A forklift's lift chains each run over a wheel at the top of the moving mast frame. We need that wheel, 600 a year.

Datum: the wheel's middle plane and axis.

- Leaf chain: 17.4 mm wide over its pins, links 12 mm high. The line of its pins must run at a radius of 47 mm, so that both runs hang plumb over their anchors.
- Bearing: sealed double-row ball bearing, 25 x 52 x 20.6 mm, centred on the middle plane and fitted from the outer side.
- Axle support: a plate 16 mm to the inner side.
- Frame head: 59 mm above the axis.

Two chain pulls of 5.6 kN load each wheel with 11.1 kN. It turns slowly, to and fro, and the links' edges press on it at every lift.

The links stand 6 mm below the pin line, so the groove's root is 2 x (47 − 6) = 82 mm in diameter. The groove is 19 mm wide, which gives the chain 0.8 mm on each side. Flanges of 100 mm diameter and 3.5 mm thickness rise 9 mm and hold the links over most of their height. At 26 mm overall, the wheel clears the support plate by 3 mm.

Link edges would soon mark soft steel. I use C45, turned and then hardened to 45 HRC. Between the groove and the bearing remain 15 mm of metal, enough to keep the bearing's seat round under load.

The bearing is pressed in from the outer side against a lip of 46 mm bore. Its seat is ground after hardening to 0.015 mm under the bearing's size, because the outer ring turns with the wheel and would creep in a loose bore.

The model, in FreeCAD:

```python
"""Sheave."""

import FreeCAD as App
import Part
from FreeCAD import Vector

SEAT_TIGHT = 0.015
SHEAVE_D = 100
SHEAVE_ROOT_D = 82
SHEAVE_W = 26
SHEAVE_GROOVE = 19
SHEAVE_BEARING = (25, 52, 20.6)

w, g, (_, bore, wide) = SHEAVE_W / 2, SHEAVE_GROOVE / 2, SHEAVE_BEARING
points = [
    Vector((bore - 6) / 2, 0, -w),
    Vector(SHEAVE_D / 2, 0, -w),
    Vector(SHEAVE_D / 2, 0, -g),
    Vector(SHEAVE_ROOT_D / 2, 0, -g),
    Vector(SHEAVE_ROOT_D / 2, 0, g),
    Vector(SHEAVE_D / 2, 0, g),
    Vector(SHEAVE_D / 2, 0, w),
    Vector((bore - SEAT_TIGHT) / 2, 0, w),
    Vector((bore - SEAT_TIGHT) / 2, 0, -wide / 2),
    Vector((bore - 6) / 2, 0, -wide / 2),
]
profile = Part.Face(Part.makePolygon(points + points[:1]))
sheave = profile.revolve(Vector(0, 0, 0), Vector(0, 0, 1), 360)

result = sheave
Part.show(result)
```
